Four of these clamp a motor's two end shields onto the housing between them, which makes 20,000 a year. From the seat under its head, each passes 4 mm of shield in a 5.5 mm hole, then a 7 mm channel, and reaches an M5 thread in cast aluminium that starts at 152 mm and is 9.5 mm deep; the head has a recess 9.5 mm wide and 7.6 mm deep. Each must pull at least 3 kN at 20 °C and survive the aluminium parts warming by 80 K, in a channel open to workshop air.

A long, plain bolt in this number is headed from wire, and its thread is rolled. 23MnB4 hardens to class 8.8, and blackening gives light protection against rust.

At 3.5 N m the bolt pulls about 3.5 / (0.2 × 0.005) = 3.5 kN. When warm, the aluminium outgrows the steel by 11 × 10⁻⁶ × 152 × 80 = 0.13 mm. The 4.48 mm shank stretches at 22 kN/mm, so this adds at most 2.9 kN. The thread then sees 6,400 / 14.2 = 450 MPa, below the 640 MPa yield.

The length of 160 mm reaches 8 mm into the aluminium thread and stops 1.5 mm short of its end. The shank is the thread's pitch diameter, as rolling needs. A head of 8.5 × 5 mm with a 4 mm hexagon socket sits below the recess's rim and is tightened from behind.

The tip can lie 1 mm off centre in the channel and must find its thread unseen. A square tip, the full 5 mm wide, would reach 2.5 + 1 = 3.5 mm from the thread's axis, where the core hole has a radius of 2.1 mm, so it could catch on the rim or start crooked and spoil the aluminium thread. A short chamfer down to 3.8 mm would still reach 2.9 mm. The tip is therefore a 45° cone, 1.7 mm long, down to 1.6 mm. Even 1 mm off centre, its end reaches only 0.8 + 1 = 1.8 mm, inside the core hole, and the cone draws the bolt to the middle. This leaves 6.3 mm of full thread in the aluminium, with some 63 mm² in shear; 6,400 / 63 = 100 MPa, about half of what the casting bears.

The part in CadQuery (millimetres):

```python
"""Tie bolt."""

import math

import cadquery as cq

LEAD_IN = 0.5
TIE_L, TIE_SHANK, TIE_ROLLED = 160, 4.48, 19  # M5, rolled on a shank of its pitch diameter; tightened to 3.5 N m
TIE_POINT = 1.7  # a cone of 45 degrees, which finds the thread from 1 mm off centre
TIE_HEAD_D, TIE_HEAD_L, TIE_KEY, TIE_KEY_DEPTH = 8.5, 5, 4, 2.8  # as ISO 4762


def half_section(points):
    """The section of a turned shape, from (diameter, z) points."""
    return cq.Workplane("XZ").polyline([(d / 2, z) for d, z in points]).close()


thread_end = TIE_ROLLED - TIE_L
bolt = half_section([(0, -TIE_L), (5 - 2 * TIE_POINT, -TIE_L), (5, TIE_POINT - TIE_L), (5, thread_end), (TIE_SHANK, thread_end), (TIE_SHANK, 0), (TIE_HEAD_D, 0),
                     (TIE_HEAD_D, TIE_HEAD_L - LEAD_IN), (TIE_HEAD_D - 2 * LEAD_IN, TIE_HEAD_L), (0, TIE_HEAD_L)]).revolve(360, (0, 0), (0, 1))
key = (
    cq.Workplane("XY")
    .workplane(offset=TIE_HEAD_L)
    .polygon(6, TIE_KEY / math.cos(math.pi / 6))
    .extrude(-TIE_KEY_DEPTH)
)

result = bolt.cut(key)
```
